Design the toothed slider that turns a robot's wrist by 180 degrees. It runs in a 16 mm bore and drives a pinion of 17 teeth, module 0.8, 20 degrees, whose axis crosses 12 mm away.

The datum is the slider's middle, which moves 10.7 mm to each side of the pinion. Air at up to 0.8 MPa acts on both ends in turn, so the teeth take up to 160 N. The pinion's chamber opens into the bore for 8.6 mm to each side of the pinion's axis, and no seal may cross that opening. A separate piston with an M5 stud, 8 mm long, seats against one end at 18.5 mm from the datum; the other end must be sealed too and reaches 25.7 mm. The yearly number is 300.

Making one piston solid with the rack leaves a single joint, and the slider can go in from one side while the loose piston follows from the other. Neither seal then meets the pinion's opening. The O-ring groove sits 22.2 mm from the middle; at the end of travel its edge is still 10.2 mm from the pinion's axis, against 8.6 mm of opening.

I turn bar and piston in one chucking from 42CrMo4, to 15.92 mm, so the bar guides itself in the bore. A flat is then milled 6 mm off the axis and 13 tooth gaps are cut. Their pitch line lies 12 - 6.8 = 5.2 mm off the axis. The teeth are about 10.5 mm wide at their tips, and 160 N bends them with only some 50 MPa.

The plain end has an M5 thread 9.5 mm deep, so the stud never bottoms before the faces meet.

CAD program (OpenSCAD, mm):

```openscad
// Rack piston.

$fn = 96;
eps = 0.01;

PITCH = 0.8;  // M5
LEAD_IN = 0.5;
SMALL_GROOVE = [12.6, 2.6];
MODULE = 0.8;
TEETH = 17;
BACKLASH = 0.06;
RACK_GAPS = 13;
PITCH_R = MODULE * TEETH / 2;
SMALL_BORE = 16;
RACK_L = 51.4;
RACK_BAR_L = 37;
RACK_Z = -12;
RACK_SEAL = 22.2;
RACK_LINE = -RACK_Z - PITCH_R;
STUD_L = 8;
RACK_D = SMALL_BORE - 0.08;

// Revolves a profile of [diameter, z] about z.
module turned(profile)
    rotate_extrude()
        polygon([for (p = profile) [p[0] / 2, p[1]]]);

// The profile points of a seal groove at z in the diameter d.
function groove(d, z, size) =
    let (floor_d = size[0], width = size[1])
    [[d, z - width / 2], [floor_d, z - width / 2], [floor_d, z + width / 2], [d, z + width / 2]];

// A threaded blind hole, up from the origin, with its pilot's drill point.
module tapped_hole(d, depth, pitch) {
    pilot = d - pitch;
    core = depth + 2 * pitch;
    point = pilot / 2 / tan(70);
    turned([[0, -0.3], [d, -0.3], [d, depth], [pilot, depth], [pilot, core], [0, core + point]]);
}

// The gap between two rack teeth, along x.
module rack_gap(length) {
    flank = tan(20);
    gap = PI * MODULE / 4 + BACKLASH / 2;
    root = -1.25 * MODULE;
    tip = 1.1 * MODULE;
    rotate([90, 0, 90])
        linear_extrude(length, center = true)
            polygon([for (p = [[1, root], [1, tip], [-1, tip], [-1, root]])
                [RACK_LINE + p[1], p[0] * (gap + p[1] * flank)]]);
}

// The rack, with one of its pistons. It and the other go in from opposite sides,
// so that no seal crosses the pinion's bore.
module rack_piston() {
    d = RACK_D;
    end = RACK_L / 2;
    bar = RACK_BAR_L / 2;
    difference() {
        turned([
            [0, -bar], [d - 1, -bar], [d, LEAD_IN - bar],
            each groove(d, RACK_SEAL, SMALL_GROOVE),
            [d, end - LEAD_IN], [d - 1, end], [0, end]
        ]);
        translate([-d, RACK_LINE + MODULE, -bar - eps])
            cube([2 * d, d, 2 * bar + eps]);
        translate([0, 0, -bar])
            tapped_hole(5, STUD_L + 1.5, PITCH);
        for (k = [0 : RACK_GAPS - 1])
            translate([0, 0, (k - floor(RACK_GAPS / 2)) * PI * MODULE])
                rack_gap(2 * d);
    }
}

rack_piston();
```
